This floor carries 4 kg of warm mains electrics and slides out at a benchtop machine's rear (60 a year). In mm from the base's front middle, it rests on ledges outside x ±285, between foot pads 640 apart, behind a socket housing (x ±152, back to y 23.5); its front slips under 5 mm shoulder screws at (±296, 20), and M4 screws through the rear panel (inner face y 908.5) hold it at x ±250, 19.5 above the ledges. On it stand seven drivers at x -110, y 300, 430, 560, 690 and x 110, y 430, 560, 690 (M4, 112 apart along y); a controller at (0, 150), M4, 190 x 80; a board at (120, 295), M3, 70 x 110; supplies at (-240, 640), M4, 50 x 150, and (235, 680), M3, 77 x 105, screwed from below, at most 4 and 2 deep; a rail at (20, 815) and a filter at (-230, 815), M4, 216 and 80 apart along x. An M4 stud at (-260, 868) takes the floor's earth wire.

Heat, earthing and a 570 mm span between the ledges settle this part. It is 3 mm aluminium sheet, laser-cut with one bend, and stays bare so that it conducts heat and earths what stands on it. For that it has an earth wire of its own, on a stud pressed into a 4 mm hole near its left rear corner. With its own 4.6 kg and the 4 kg load it sags about 1.5 mm; at half the thickness it would sag over 8.

The tray is 636 mm wide, to pass between the foot pads, and its front is cut back round the socket housing. Two open slots, 5.8 mm wide and flared at the mouth, slip under the shoulder screws, so only the rear needs a tool. There a lip is bent up with two clinch nuts for the panel's screws.

Drivers, controller, rail and filter get clinch nuts, and the board pressed standoffs. The supplies have plain holes, as their screws come from below. Twenty slots of 90 x 5 mm let cooling air in.

CAD program (CadQuery, mm):

```python
"""Floor tray. The origin lies on the bench under the base's front middle, 16.5 below the ledges."""

import cadquery as cq


def grid(us, vs):
    return [(u, v) for u in us for v in vs]


def row(count, pitch, middle=0):
    return [middle + (k - (count - 1) / 2) * pitch for k in range(count)]


def place(x, y, turn=0):
    """Where a unit stands on the tray."""
    return cq.Location((x, y, 0), (0, 0, 1), turn)


CLEAR = {2.5: 2.9, 3: 3.4, 4: 4.5, 5: 5.5, 6: 6.6, 8: 9}
CLINCH = {3: (4.2, 6.3, 1.5), 4: (5.4, 7.9, 2)}  # hole, body, height
EDGE_BREAK = 0.25  # on every cut edge that a hand meets
SHEET = 1.5  # everything that is bent, but for the tray
BASE_DEPTH = 910
BASE_Z = (15, 173)
SILL_TOP = BASE_Z[0] + SHEET
TRAY_HALF, TRAY_T, TRAY_LIP = 318, 3, 46  # the electrics slide out at the rear
TRAY_PEGS, TRAY_SCREWS = grid((-296, 296), [20]), grid((-250, 250), [36])  # its front slips under two heads, its lip is screwed from outside
PEG = (5, 4)  # shoulder screw: diameter, length
FLOOR = SILL_TOP + TRAY_T
RECESS_DEPTH = 22
PORT_HALF = 152
DRIVER_AT = [place(x, y, -90 if x < 0 else 90) for x, y in grid([-110], (300, 430, 560, 690)) + grid([110], (430, 560, 690))]
DRIVER_HOLES = grid((-56, 56), [0])
CONTROLLER_AT, CONTROLLER_HOLES = place(0, 150), grid((-95, 95), (-40, 40))
BOARD_AT = place(120, 295, 90)
BOARD_HOLES = grid((-55, 55), (-35, 35))
DRIVE_SUPPLY_AT = place(-240, 640, 90)
DRIVE_SUPPLY_HOLES = grid((-75, 75), (-25, 25))
LOGIC_SUPPLY_AT = place(235, 680, 90)
LOGIC_SUPPLY_HOLES = grid((-52.5, 52.5), (-38.5, 38.5))
DIN_AT = place(20, 815)
DIN_HOLES = grid((-108, 108), [0])
FILTER_AT, FILTER_HOLES = place(-230, 815), grid((-40, 40), [0])
FLOOR_EARTH = (-260, 868)


def under(at, points):
    """Spots on the tray, at the holes of a unit that stands there."""
    return [(at * cq.Location((u, v, 0))).toTuple()[0][:2] for u, v in points]


def floor_plane():
    return cq.Workplane("XY", origin=(0, 0, SILL_TOP))


def floor_holes(points, d):
    return floor_plane().pushPoints(points).circle(d / 2).extrude(TRAY_T)


FLOOR_NUTS = [s for at in DRIVER_AT for s in under(at, DRIVER_HOLES)] + under(CONTROLLER_AT, CONTROLLER_HOLES) + under(DIN_AT, DIN_HOLES) + under(FILTER_AT, FILTER_HOLES)

front, back = 2.5, BASE_DEPTH - SHEET
bend_y, bend_z = back - 2 * TRAY_T, SILL_TOP + 2 * TRAY_T  # where the bend begins and ends

# the bent sheet
tray = (
    cq.Workplane("YZ", origin=(-TRAY_HALF, 0, 0))
    .moveTo(front, SILL_TOP)
    .lineTo(bend_y, SILL_TOP)
    .tangentArcPoint((back, bend_z), relative=False)
    .lineTo(back, TRAY_LIP)
    .lineTo(back - TRAY_T, TRAY_LIP)
    .lineTo(back - TRAY_T, bend_z)
    .tangentArcPoint((bend_y, FLOOR), relative=False)
    .lineTo(front, FLOOR)
    .close()
    .extrude(2 * TRAY_HALF)
    .edges("|Z and <Y")
    .fillet(8)
)

# the recess at the front
recess = floor_plane().rect(2 * (PORT_HALF + 1), 2 * (RECESS_DEPTH + front)).extrude(TRAY_T)
tray = (
    tray.cut(recess)
    .edges(cq.selectors.BoxSelector((-PORT_HALF - 2, front - 1, SILL_TOP - 1), (PORT_HALF + 2, front + 1, FLOOR + 1)))
    .fillet(3)
)

# the keyways for the pegs
for u, v in TRAY_PEGS:
    half = PEG[0] / 2 + 0.4
    keyway = (
        floor_plane()
        .polyline([(PEG[0] + 2, 0), (half, v / 2), (half, v + PEG[1 - 1] - 1 + 1), (-half, v + PEG[0]), (-half, v / 2), (-PEG[0] - 2, 0)])
        .close()
        .extrude(TRAY_T)
        .edges("|Z and >Y")
        .fillet(2)
    )
    tray = tray.cut(keyway.translate((u, 0, 0)))

# the cooling air's way in
tray = tray.cut(floor_plane().pushPoints(grid((-230, 230), row(10, 14, 200))).slot2D(90, 5).extrude(TRAY_T))


def is_cut_edge(edge):
    """True for the edges of both faces of the sheet, not for those across its thickness or along the bend."""
    across = abs(edge.Length() - TRAY_T) < 1e-3
    along_bend = abs(edge.Length() - 2 * TRAY_HALF) < 1e-3 and edge.Center().z < TRAY_LIP - 1
    return not across and not along_bend


tray = tray.edges().filter(is_cut_edge).chamfer(EDGE_BREAK)

# the round holes stay square for clinch nuts and screw heads
tray = (
    tray.cut(floor_holes(FLOOR_NUTS, CLINCH[4][0]))
    .cut(cq.Workplane("XZ", origin=(0, back, 0)).pushPoints(TRAY_SCREWS).circle(CLINCH[4][0] / 2).extrude(TRAY_T))
    .cut(floor_holes(under(BOARD_AT, BOARD_HOLES), CLINCH[3][0]))
    .cut(floor_holes(under(DRIVE_SUPPLY_AT, DRIVE_SUPPLY_HOLES), CLEAR[4]))
    .cut(floor_holes(under(LOGIC_SUPPLY_AT, LOGIC_SUPPLY_HOLES), CLEAR[3]))
    .cut(floor_holes([FLOOR_EARTH], 4))
)

result = tray
```
